The ram is the moving bar of a torch lifter: it slides up and down and carries the torch below the housing.

Take the middle between its two guide blocks as zero, and the blocks' top faces as the back plane. The blocks sit 36 above and below zero, each with four M4 threads on 26 by 26, 5 deep. A ball-nut bracket bolts to the front at zero with two M6 screws, 22 apart; it will be made to suit your thickness. The torch arm is bolted under the lower end, 317.5 below zero, with two M8 screws 20 apart. At the top of the stroke a fixed plate stands 70 above zero.

The torch weighs 5 kg with its lead, and its tip hangs 123 below the ram's end. Its axis stands 173 ahead of the back plane and 44 to one side of the ram's middle. Normal moves load the tip sideways with 11 N, a collision with up to 80 N. Dust is kept out by a cover. One in each of 24 machines a year.

Stiffness decides the section, because the bar hangs out 250 mm below its lower block. I use 40 by 20 in 6061, milled from plate: it weighs 0.8 kg, where steel would weigh 2.4. With 11 N at the tip, the ram's end moves by about 0.05 mm. In a collision, 80 N on a lever of 392 gives 31 N m, and the torch's weight, 49 N at 163 ahead of the bar's middle, adds 8. Together they make 25 N/mm² at the block screws with the counterbores taken off; the 44 to the side adds less than 1. 6061-T6 yields at about 240.

The bar is 380 long. It ends 62.5 above zero, which covers the top screws and stays under the fixed plate.

The block screws are sunk by 8.2 from the front. An M4 x 16 then enters the block by 4.2 and can't reach the bottom of its 5 mm thread. The bracket's two M6 heads are sunk 7 into the back, so they lie below the block faces, and go in before the blocks.

The arm's M8 threads are 19 deep, in the lower end face.

CAD program (FreeCAD, mm):

```python
"""Ram. The middle of its two blocks lies at the origin; y runs up, and z forward from the blocks' top faces."""

import math
import FreeCAD as App
import Part
from FreeCAD import Vector

BLOCK_HOLES = {25: (35, 35, 8), 20: (32, 36, 6), 15: (26, 26, 5)}  # across, along, depth
BLOCK_SUNK = 8.2  # counterbores that keep the screws off the floor of the blocks' threads
RAM = (40, 20)
RAM_BELOW = 210
SLIDE_Y = 107.5
RAM_L = 380
Z_BLOCK_PITCH = 72
BRACKET_SCREWS = 22
ARM_SCREWS = 20
COARSE = {3: 0.5, 4: 0.7, 5: 0.8, 6: 1, 8: 1.25, 10: 1.5, 12: 1.75}
CLEAR = {3: 3.4, 4: 4.5, 5: 5.5, 6: 6.6, 8: 9, 10: 11, 12: 13.5}
COUNTERBORE = {4: 8, 5: 10, 6: 11}
SIDES = (1, -1)


def grid(dx, dy, about=(0, 0)):
    """The corners of a rectangle; two points if one side is 0."""
    return sorted({(about[0] + i * dx / 2, about[1] + j * dy / 2) for i in SIDES for j in SIDES})


def level(z):
    return App.Placement(Vector(0, 0, z), App.Rotation())


def holes(d, depth, spots, on):
    """Holes from a plane, along its normal or, with a negative depth, against it."""
    way = on.Rotation.multVec(Vector(0, 0, math.copysign(1, depth)))
    return [Part.makeCylinder(d / 2, abs(depth), on.multVec(Vector(x, y, 0)), way) for x, y in spots]


def blind_threads(d, depth, spots, on):
    return (holes(d - COARSE[d], depth + math.copysign(2 * COARSE[d], depth), spots, on)
            + holes(d, depth, spots, on))


def counterbores(d, depth, sunk, spots, on):
    return (holes(CLEAR[d], depth, spots, on)
            + holes(COUNTERBORE[d], math.copysign(sunk, depth), spots, on))


Z_BLOCK_SCREWS = [p for at in grid(0, Z_BLOCK_PITCH) for p in grid(*BLOCK_HOLES[15][:2], at)]

end = RAM_BELOW + SLIDE_Y
end_face = App.Placement(Vector(0, -end, 0), App.Rotation(Vector(1, 0, 0), 90))

ram = Part.makeBox(RAM[0], RAM_L, RAM[1], Vector(-RAM[0] / 2, -end, 0))
ram = ram.cut(counterbores(4, -RAM[1], BLOCK_SUNK, Z_BLOCK_SCREWS, level(RAM[1])))
ram = ram.cut(counterbores(6, RAM[1], 7, grid(BRACKET_SCREWS, 0), level(0)))
ram = ram.cut(blind_threads(8, -19, grid(ARM_SCREWS, 0, (0, RAM[1] / 2)), end_face))

result = ram.removeSplitter()
Part.show(result)
```
